On each side of a sliding mask stage, screw heads lie in open counterbores that collect dust and are hard to wipe. We want them covered, left and right: 60 pieces a year. Each side is an upright bar 155 long and 35 mm high with a plate 8 mm thick on top, flush with its outer face. The plate's outer top edge has a 1 mm chamfer.

Count from the middle of the bar's top edge on the outer face. The bar has M3 threads 31.5 mm either way along it, 12 mm down. Its counterbores reach 32.7 mm down; those in the plate reach 10 mm in from the face. The stage moves at 100 mm/s, and the covers are wiped with alcohol.

The cover only has to close holes and stay clean, so it is one angle of 1 mm stainless steel, laser-cut, bent once and painted grey. Sixty a year don't pay for a press tool.

The upright leg lies on the bar's face and reaches 33 mm down. That just covers the lowest counterbores and leaves the bar's last 2 mm free. The other leg lies on the plate and reaches 28 mm in, well past the screws there. The bend has an inside radius of 1 mm, and the plate's chamfer makes room for it, so both legs lie flat.

The length is 155 mm, as the bar. Two 3.4 mm holes lie 31.5 mm either side of the middle. Because the piece is symmetrical, turning it round makes the left cover into the right one.

The model, in OpenSCAD:

```openscad
// Rail cover. The origin is on the bar's outer face, at the middle of its top edge. CHEEK is the bar, BRIDGE the plate.

$fn = 96;
eps = 0.01;

CLEARANCE = 3.4;  // M3
SHEET = 1;
BRIDGE_T = 8;
BRIDGE_HALF = 90;
CHEEK_H = 35;
CHEEK_Y = [-65, BRIDGE_HALF];
RAIL_COVER_SCREWS = [[-19, -12], [44, -12]];
COVER_X = -28;

middle = (CHEEK_Y[0] + CHEEK_Y[1]) / 2;
half = (CHEEK_Y[1] - CHEEK_Y[0]) / 2;

function arc(centre, r, from, to, steps = $fn / 4) =
    [for (i = [0:steps])
        let (a = from + (to - from) * i / steps)
        centre + r * [cos(a), sin(a)]];

// Bent sheet: the bend has an inside radius of one thickness.
module fold(t = SHEET) {
    bottom = 2 - CHEEK_H;
    bend = [-t, BRIDGE_T - t];
    polygon(concat(
        [[t, bottom]],
        arc(bend, 2 * t, 0, 90),
        [[COVER_X, BRIDGE_T + t], [COVER_X, BRIDGE_T]],
        arc(bend, t, 90, 0),
        [[0, bottom]]
    ));
}

difference() {
    rotate([90, 0, 0])
        linear_extrude(height = 2 * half, center = true)
            fold();

    // Clearance holes for screws
    for (spot = RAIL_COVER_SCREWS)
        translate([-eps, spot[0] - middle, spot[1]])
            rotate([0, 90, 0])
                cylinder(d = CLEARANCE, h = SHEET + 2 * eps);
}
```
